Two banks of drawers in a steel tool cabinet need an upright between them at the front, 2,000 a year. It stands on a sill and reaches a cross rail 512 mm higher, and it joins the front edges of two 1.2 mm divider walls whose outer faces are 24.6 mm apart; together these walls carry up to 1,350 N from the drawers. The drawer pulls on either side end 33 mm apart, and the slides on the dividers begin 25 mm behind the cabinet's front plane. Users see it and knock tools against it.

The post has to hold the dividers together and close the gap between the banks. I fold a channel from 1.2 mm DC01, 27 mm wide, so that its legs just wrap the 24.6 mm over the dividers. That leaves 3 mm to the pulls on each side. The legs are 16 mm deep, enough for a weld and 9 mm clear of the slides.

Strength is no problem: if all 1,350 N went down the post, its 66 mm² would see 20 MPa.

At each end a 16 mm tab, 21 mm wide, folds back to lie flat on the sill or under the cross rail, so the joints are laps and not butted edges. The legs stop 3 mm short of each end, which leaves the corners open for folding. It is laser cut, folded, and powder coated with the body.

The part in FreeCAD (millimetres):

```python
"""Centre post, drawn lying along X; the origin is the middle of its front face, and +Y points into the cabinet."""

import FreeCAD as App
import Part
from FreeCAD import Vector

T = 1.2  # body
FLANGE = 16  # legs and tabs, which lap their neighbours and are MIG welded
RELIEF = 3  # flanges end this far short of a corner
SILL = 52
CROSS_Z = 564
CENTRE_W = 27


def rounded_block(width, legs, run, y, radius):
    """Block standing on the plane at y, with its two long edges there rounded."""
    block = Part.makeBox(width, legs, run, Vector(-width / 2, y, -run / 2))
    edges = [
        e
        for e in block.Edges
        if abs(e.CenterOfMass.y - y) < 1e-6 and abs(e.CenterOfMass.z) < 1e-6
    ]
    return block.makeFillet(radius, edges)


def channel(width, legs, run, t=T):
    """Folded channel whose back lies on the first axis, running along the third axis."""
    outer = rounded_block(width, legs, run, 0, 2 * t)
    inner = rounded_block(width - 2 * t, legs, run, t, t)
    return outer.cut(inner)


length = CROSS_Z - SILL
width = CENTRE_W

member = channel(width, FLANGE, length - 2 * RELIEF).rotated(Vector(0, 0, 0), Vector(0, 1, 0), 90)
member = member.fuse(channel(length, FLANGE, width - 2 * RELIEF))  # tabs

result = member.removeSplitter()
Part.show(result)
```
